Forearm and hand in one piece for a teaching robot. The same piece serves both arms, turned half round, so 200 are needed a year. Pupils set it by hand, and it must then stay put while the arm waves.

Datum: centre of the elbow pivot, its axis along x, the forearm along z.

- Fork on the upper arm: gap 5.1 wide, cheeks of radius 6.3, root 6.0 from the axis. The root's ends stop a 9 mm wide neck at 75° each way.
- A 2 mm screw is the pivot.
- Two O-rings, bore 5 and cord 2, are available for friction. They press about 32 N when squeezed by a quarter.
- Holding torque: at least 85 N mm.
- With the arm hanging 16° off vertical, the pivot is 100 above the floor, which the hand must clear.
- The hand carries nothing. Keep it light, since an arm held forward tips the robot.

Holding the pose is the real task. A tongue 4.5 thick fills the fork with 0.3 mm a side. In each face a groove 1.2 deep seats an O-ring, which the cheek squeezes from 2 to 1.5. Two rings at 32 N, 3.5 mm from the axis and friction 0.5 hold about 112 N mm, to be tested. The eye is 11.6 across, just inside the fork's root, and the 9 mm neck meets its stops.

The hand is a rounded 30 mm cube, 53.5 from the pivot, with three bent 7.6 fingers at 120°. The tips lie about 91 from the pivot, so a hanging hand clears the floor by roughly 10 mm.

To save weight the cube is hollow with 1.8 walls. It is printed in PLA, lying on the side without a finger, and the cavity closes in a cone that needs no support inside. The rod then runs along the layers and flares into the wrist.

The part in CadQuery (millimetres):

```python
"""Forearm. Origin: the middle of the elbow's eye, whose axis is x; the hand lies toward +z."""

import cadquery as cq

LEFT, RIGHT = 1, -1
SIDES = (LEFT, RIGHT)
SLIDE_FIT = 0.2  # a side
FOREARM_L = 53.5
ROD_D = 9
KNUCKLE_R = 6.3
TONGUE_T = 4.5
TONGUE_EYE_D = 11.6
GRIP_GROOVE_DS, GRIP_SEAT = (4.6, 9.6), 1.2
HAND_W, HAND_R = 30, 11
HAND_WALL, HAND_ROOF_D, HAND_ROOF_SLOPE = 1.8, 8, 50  # hollow, with a roof that prints unsupported
WRIST_L, WRIST_R, WRIST_IN = 14, 11, 3
FINGER_D, FINGER_BEND_R = 7.6, 9
FINGER_PATH = [(8.7, 12), (16.7, 23), (18.5, 37.2)]  # radius and height from the middle of the hand
CLEAR_D = 2.3


def palm(inset):
    return (
        cq.Workplane("XY", origin=(0, 0, FOREARM_L))
        .box(*[HAND_W - 2 * inset] * 3)
        .edges()
        .fillet(HAND_R - inset)
    )


root, wrist = KNUCKLE_R + 2 * SLIDE_FIT, FOREARM_L - HAND_W / 2

path = cq.Wire.makePolygon([(-r, 0, FOREARM_L + z) for r, z in FINGER_PATH]).fillet(FINGER_BEND_R)
finger = (
    cq.Workplane(cq.Plane(path.startPoint(), normal=path.tangentAt(0)))
    .circle(FINGER_D / 2)
    .sweep(path)
    .faces(">Z")
    .edges()
    .fillet(FINGER_D / 2 - 0.2)
)

hollow = (
    cq.Workplane("YZ", origin=(HAND_WALL - HAND_W / 2, 0, FOREARM_L))
    .circle(HAND_ROOF_D / 2)
    .extrude(HAND_W, taper=-HAND_ROOF_SLOPE)
    .intersect(palm(HAND_WALL))
)

# rod with a flared wrist
forearm = (
    cq.Workplane("YZ")
    .moveTo(ROD_D / 2, root)
    .lineTo(ROD_D / 2, wrist - WRIST_L)
    .tangentArcPoint((WRIST_R, wrist + WRIST_IN), relative=False)
    .lineTo(0, wrist + WRIST_IN)
    .lineTo(0, root)
    .close()
    .revolve(360, (0, 0), (0, 1))
)

# tongue
tongue = (
    cq.Workplane("YZ")
    .circle(TONGUE_EYE_D / 2)
    .extrude(TONGUE_T / 2, both=True)
    .moveTo(0, root / 2)
    .rect(ROD_D, root)
    .extrude(TONGUE_T / 2, both=True)
    .moveTo(0, 0)
    .circle(CLEAR_D / 2)
    .extrude(TONGUE_T, both=True, combine="cut")
)

for s in SIDES:  # grooves for the friction rings
    groove = (
        cq.Workplane("YZ", origin=(s * TONGUE_T / 2, 0, 0))
        .circle(GRIP_GROOVE_DS[1] / 2)
        .circle(GRIP_GROOVE_DS[0] / 2)
        .extrude(-s * GRIP_SEAT)
    )
    tongue = tongue.cut(groove)

forearm = forearm.union(tongue).union(palm(0))
for i in range(3):
    forearm = forearm.union(finger.rotate((0, 0, 0), (0, 0, 1), i * 120))

result = forearm.cut(hollow)
```
